The carrier holds the tool of a fast pick and place linkage. 300 a year.

Datum: the tool face's middle. Tools use four M4 on a 30 mm square, two 9 H7 seats 2.2 mm deep at ±15 across, and two M5 at ±14, 31 below.

Two 8 mm cross pins lie 22.5 behind the face, 12.5 above and below the middle. On each swings a link 52 wide, with bosses of 12 radius and a central fork 10.6 wide; bearing sleeves clamp the fork's tongue. Each pin passes on up to 60 Nm about the vertical.

Four rubber pads, 9 × 8 × 6 thick, stop the links: centred ±21.5 across and ±33.5 up, contact faces 18.5 behind the tool face.

A side plate lies 26.5 from the middle, on three M4 and two 4 mm dowels. A bracket 42 wide and 3 thick, its lower corners rounded at 6, lies flush in the face from 20 upward, on two M4 at ±14, 31 up. Hoses pass at the top. Keep it light.

The tongue in the links' forks decides the material. It is 10 mm thick, and 60 Nm on an 8 mm pin presses its bore's edges with up to 6 × 60,000/(8 × 10²) = 450 MPa, before the clamped sleeves help. That is beyond 6061; 7075-T6 yields at about 500 MPa.

The carrier is milled from one block: a plate 53 × 75 × 16 mm with the tongue on its back, rounded at 11.5 mm about both pins. The plate's back is hollowed at 12.75 mm radius, which clears the links' bosses by 0.75 mm and leaves 9.75 mm of metal at mid height.

Rebates at top and bottom put the pads' floor 12.5 mm behind the tool face, so 6 mm pads end at 18.5 mm. The bracket gets a recess 3 mm deep and 43 mm wide, so tools lie flat across it. A 12 mm notch in the top edge passes hoses. Dowels locate the side plate; its screws only clamp.

The model, in CadQuery:

```python
"""Carrier. Its origin lies midway between the two pins, 22.5 mm behind the tool face's middle; y points to the back, z up."""

import cadquery as cq

X = cq.Vector(1, 0, 0)
Y = cq.Vector(0, 1, 0)
BOTH = (1, -1)
PITCH = {2.5: 0.45, 3: 0.5, 4: 0.7, 5: 0.8, 6: 1, 12: 1, 16: 1, 20: 1.5}  # fine from M12 on
LEAD_IN, DRILL_POINT, PRESS = 0.3, 0.3, 0.02
TAP_ROOM, REAM_ROOM = 2.5, 1  # drilled past a thread, in pitches, and past a reamed seat


class Holes:
    def __init__(self, kind, d, depth, into, mouths, blind=False):
        self.kind, self.d, self.depth = kind, d, depth
        self.into, self.mouths, self.blind = into, mouths, blind


PANEL_GAP = 0.5
BAR_T = 10
PIVOT_HALF = 12.5
PIN_D = 8
PIN_PLAY = 0.01
CARRIER_W, CARRIER_H, CARRIER_T, FACE_Y = 53, 75, 16, -22.5
LUG_R, LUG_ROOT_R, SCALLOP_R, LIP_R = 11.5, 3.2, 12.75, 10
PAD_T = 6
PAD_Y = -4
REBATE_Z = 28
TOOL_PITCH, OUTER_HOLE_X, OUTER_HOLE_Z = 30, 14, 31
NOTCH_W, NOTCH_Z = 12, 28.5
BRACKET_W = 42
BRACKET_T = 3
BRACKET_FOOT = 20
BRACKET_FOOT_R = 6
CARRIER_PIVOTS = Holes("reamed", PIN_D + PIN_PLAY, BAR_T, X, [(-BAR_T / 2, 0, k * PIVOT_HALF) for k in BOTH])
TOOL_THREADS = Holes("tapped", 4, 11, Y, [(i * TOOL_PITCH / 2, FACE_Y, k * TOOL_PITCH / 2) for i in BOTH for k in BOTH])
TOOL_SEATS = Holes("flat", 9, 2.2, Y, [(i * TOOL_PITCH / 2, FACE_Y, 0) for i in BOTH])  # 9 H7 for centring sleeves
SPARE_THREADS = Holes("tapped", 5, PAD_Y - PAD_T - FACE_Y, Y, [(i * OUTER_HOLE_X, FACE_Y, -OUTER_HOLE_Z) for i in BOTH])
BRACKET_THREADS = Holes("tapped", 4, SPARE_THREADS.depth - BRACKET_T, Y, [(i * OUTER_HOLE_X, FACE_Y + BRACKET_T, OUTER_HOLE_Z) for i in BOTH])
PLATE_THREADS = Holes("tapped", 4, 9.2, X, [(-CARRIER_W / 2, FACE_Y + y, z) for y, z in ((7.5, 24), (5.8, 0), (7.5, -24))], True)
CARRIER_DOWELS = Holes("reamed", 4 - PRESS, 6.5, X, [(-CARRIER_W / 2, FACE_Y + 6.5, k * 32) for k in BOTH], True)


def block(width, y0, y1, z0, z1):
    """A block between these faces, its width centred on x = 0."""
    middle = (0, (y0 + y1) / 2, (z0 + z1) / 2)
    return cq.Workplane("XY", origin=middle).box(width, abs(y1 - y0), abs(z1 - z0))


def pivot_slot(width, radius):
    """A slot-shaped block round both pivots, its width centred on x = 0."""
    return (
        cq.Workplane("YZ", origin=(-width / 2, 0, 0))
        .slot2D(2 * PIVOT_HALF + 2 * radius, 2 * radius, 90)
        .extrude(width)
    )


def pilot(holes):
    """Diameter and depth of the drill that goes before tap or reamer."""
    if holes.kind == "tapped":
        return holes.d - PITCH[holes.d], holes.depth + TAP_ROOM * PITCH[holes.d]
    return round(holes.d - 0.2, 1), holes.depth + REAM_ROOM


def drill(body, *patterns):
    """Cuts patterns of holes into the body."""
    for holes in patterns:
        radius, into = holes.d / 2, holes.into
        for mouth in holes.mouths:
            start = cq.Vector(*mouth)
            body = body.cut(cq.Solid.makeCylinder(radius, holes.depth, start, into))
            if holes.kind == "reamed":
                body = body.cut(cq.Solid.makeCone(radius + LEAD_IN, radius - LEAD_IN, 2 * LEAD_IN, start, into))
            if holes.blind:
                d, depth = pilot(holes)
                body = body.cut(cq.Solid.makeCylinder(d / 2, depth, start, into))
                body = body.cut(cq.Solid.makeCone(d / 2, 0, DRILL_POINT * d, start + into * depth, into))
    return body


back, top = FACE_Y + CARRIER_T, CARRIER_H / 2


def inner_back_edge(edge):
    """Whether an edge lies in the back face, away from its ends."""
    center = edge.Center()
    return abs(center.y - back) < 0.01 and abs(center.z) < top - 1


carrier = (
    block(CARRIER_W, FACE_Y, back, -top, top)
    .cut(pivot_slot(CARRIER_W, SCALLOP_R))
    .edges("|X")
    .filter(inner_back_edge)
    .fillet(LIP_R)
)

# the lug for both pivots
lug = (
    block(BAR_T, FACE_Y, back, -top, top)
    .union(block(BAR_T, back, 0, -PIVOT_HALF - LUG_R, PIVOT_HALF + LUG_R))
    .edges("|X")
    .filter(inner_back_edge)
    .fillet(LUG_ROOT_R)
    .union(pivot_slot(BAR_T, LUG_R))
)
carrier = carrier.union(lug)

# a rebate for the lift's pads at each end of the back
for s in BOTH:
    carrier = carrier.cut(block(CARRIER_W, PAD_Y - PAD_T, 0, s * REBATE_Z, s * top))

# the bracket's recess, and a notch for hoses
recess = (
    block(BRACKET_W + 2 * PANEL_GAP, FACE_Y, FACE_Y + BRACKET_T, BRACKET_FOOT - PANEL_GAP, CARRIER_H)
    .edges("|Y")
    .fillet(BRACKET_FOOT_R)
)
notch = (
    cq.Workplane("XZ", origin=(0, FACE_Y, top))
    .slot2D(2 * (top - NOTCH_Z), NOTCH_W, 90)
    .extrude(FACE_Y)
)
carrier = carrier.cut(recess).cut(notch)

carrier = drill(carrier, CARRIER_PIVOTS, PLATE_THREADS, CARRIER_DOWELS)
carrier = drill(carrier, TOOL_THREADS, TOOL_SEATS, SPARE_THREADS, BRACKET_THREADS)

result = carrier
```
